This part joins a knee cylinder's rod to the crank and houses two controls. Measure from the crank pin's axis, with the rod pointing down.

- Pin: 9.99 mm, fixed here. O-rings press on side faces 18 mm apart; the crank's lugs are 18.5 apart, their root 10.5 ahead.
- Rod: M10 x 0.75 inside, 9 deep, under a hard shim whose top is 19 down.
- Tappet: 6.96 mm, in the rod's axis, top 15 down; pushes up with 1.4 kN.
- Selector shaft: 4.96 mm, crosswise, 13.6 down, 1.3 ahead. Its lever, 2 mm wire on both flanks, points rearward and swings from 20 degrees below level to 52 above, and needs stops.
- Stance screw: 5.97 mm, from behind, 12.5 down, head 11 behind. Its O-ring, 6.4 mm across, stops 8.2 to 9.5 behind. A 2 mm crosswise pin holds it, 6.6 behind, 9.5 down.
- 10 kN along the rod; 1,200 a year.

So many crossing bores suit one solid block, so the eye is milled from a turned 24 mm blank of 7075-T6. The pin bears on 10 x 18 mm: 10 kN make 56 MPa.

The neck is 12 mm wide, which leaves the lever's wire room on both flanks. Only the hub round the pin and a collar at the foot reach the full 18 mm. They are also the lever's stops, hub above and collar below. A boss behind carries the stance screw.

The O-ring is larger than its 6 mm bore and could be cut going in. The mouth therefore opens to 6 + 2 x 0.9 x tan 20° = 6.66 mm, with rounded edges, and the stop pin's hole lies deeper than the ring ever goes.

Below, an M10 x 0.75 spigot, 8 mm long, is bored 7 mm for the tappet. An M3 hole from behind takes a grub screw that holds the crank pin.

The model, in CadQuery:

```python
"""Rod eye."""

import math
import cadquery as cq


def sin(degrees):
    return math.sin(math.radians(degrees))


def cos(degrees):
    return math.cos(math.radians(degrees))


def tan(degrees):
    return math.tan(math.radians(degrees))


EDGE, LEAD_IN = 0.3, 0.5
DOWEL_D = 2
DOWEL_HOLE = DOWEL_D - 0.02
PIN_D = 10
EYE_HALF = 9
PIN_GRUB = 3
EYE_DROP = 19
ROD_THREAD = 10
EYE_R, EYE_NECK_HALF, EYE_STEM, EYE_BLANK_D = 7.5, 6, 8, 24
EYE_BOSS_Y, EYE_BOSS_TOP, EYE_BOSS_ROOT, EYE_FILLET, COLLAR_Z = 11, -7, -4.5, 5.2, -17.3
CAM_Y = -1.3
CAM_Z = -13.6
CAM_D = 5
CAM_FLAT = 1.35
CAM_PLAY = 0.03
LEVER_WIRE = 2
LEVER_DOWN = -20
LEVER_SWING = 72
EYE_HUB_R = CAM_Y * sin(LEVER_DOWN + LEVER_SWING) - CAM_Z * cos(LEVER_DOWN + LEVER_SWING) - LEVER_WIRE / 2
COLLAR_Y = CAM_Y + (COLLAR_Z - CAM_Z + LEVER_WIRE / 2 / cos(LEVER_DOWN)) / tan(LEVER_DOWN)
STANCE_D, STANCE_TURN, STANCE_TIP_D, STANCE_THROW, STANCE_FLOOR_Y = 6, 120, 5.4, 0.25, 0
STANCE_TIP_Y = 1.3
STANCE_PIN_Z = 5.3
STANCE_LEAD, STANCE_LEAD_ANGLE = 0.9, 20  # the bore's lead-in for the O-ring, with both edges rounded (ISO 3601-2)
STANCE_MOUTH_D = STANCE_D + 2 * STANCE_LEAD * tan(STANCE_LEAD_ANGLE)
TAPPET_D = 7
TAPPET_TOP = CAM_Z - CAM_FLAT - CAM_PLAY
STANCE_Z = TAPPET_TOP + STANCE_TIP_D / 2 - STANCE_THROW * sin(STANCE_TURN / 2)
EYE_OUT = [
    (ROD_THREAD / 2 - LEAD_IN, -EYE_DROP - EYE_STEM),
    (ROD_THREAD / 2, -EYE_DROP - EYE_STEM + LEAD_IN),
    (ROD_THREAD / 2, -EYE_DROP - 1.3),
    (9 / 2, -EYE_DROP - 1.3),
    (9 / 2, -EYE_DROP),
    (EYE_BLANK_D / 2, -EYE_DROP),
    (EYE_BLANK_D / 2, EYE_R),
    (0, EYE_R),
]
EYE_IN = [(0, CAM_Z), (TAPPET_D / 2, CAM_Z), (TAPPET_D / 2, -EYE_DROP - EYE_STEM)]

# neck, with the stance screw's boss
neck = (
    cq.Workplane("YZ")
    .polyline([
        (-EYE_R, 0),
        (-EYE_R, -EYE_DROP),
        (EYE_BOSS_Y, -EYE_DROP),
        (EYE_BOSS_Y, EYE_BOSS_TOP),
        (EYE_R, EYE_BOSS_ROOT),
        (EYE_R, 0),
    ])
    .close()
    .extrude(EYE_NECK_HALF, both=True)
    .edges("|X")
    .edges(cq.selectors.NearestToPointSelector((0, EYE_R, EYE_BOSS_ROOT)))
    .fillet(EYE_FILLET)
)
neck = neck.union(cq.Workplane("YZ").circle(EYE_R).extrude(EYE_NECK_HALF, both=True))

# hub and collar; they stop the lever
hub = cq.Workplane("YZ").circle(EYE_HUB_R).extrude(EYE_HALF, both=True)
collar = (
    cq.Workplane("YZ")
    .moveTo(-EYE_R, -EYE_DROP)
    .rect(EYE_R + COLLAR_Y, EYE_DROP + COLLAR_Z, centered=False)
    .extrude(EYE_HALF, both=True)
)
stem = cq.Workplane("XY", origin=(0, 0, -EYE_DROP)).circle(ROD_THREAD / 2).extrude(-EYE_STEM)
turned = cq.Workplane("XZ").polyline(EYE_OUT + EYE_IN).close().revolve(360, (0, 0), (0, 1))
eye = neck.union(hub).union(collar).union(stem).intersect(turned)

cross_holes = (
    cq.Workplane("YZ")
    .circle(PIN_D / 2)
    .moveTo(CAM_Y, CAM_Z)
    .circle(CAM_D / 2)
    .moveTo(STANCE_TIP_Y + STANCE_PIN_Z, STANCE_Z + STANCE_D / 2)
    .circle(DOWEL_HOLE / 2)
    .extrude(EYE_HALF, both=True)
)
stance_bore = (
    cq.Workplane("XZ", origin=(0, STANCE_FLOOR_Y, STANCE_Z))
    .circle(STANCE_D / 2)
    .extrude(-2 * EYE_BOSS_Y)
)
# lead-in for the stance screw's O-ring
lead_in = cq.Workplane(obj=cq.Solid.makeCone(
    STANCE_D / 2,
    STANCE_MOUTH_D / 2,
    STANCE_LEAD,
    pnt=cq.Vector(0, EYE_BOSS_Y - STANCE_LEAD, STANCE_Z),
    dir=cq.Vector(0, 1, 0),
))
eye = eye.cut(cross_holes).cut(stance_bore).cut(lead_in)
eye = (
    eye.edges("%CIRCLE")
    .edges(cq.selectors.BoxSelector(
        (-1, EYE_BOSS_Y - STANCE_LEAD - 0.1, STANCE_Z - 1),
        (1, EYE_BOSS_Y + 0.1, STANCE_Z + 1),
    ))
    .fillet(EDGE)
)

# grub screw of the pivot pin
eye = eye.cut(cq.Workplane("XZ").circle(PIN_GRUB / 2).extrude(-EYE_BOSS_Y))

result = eye
```
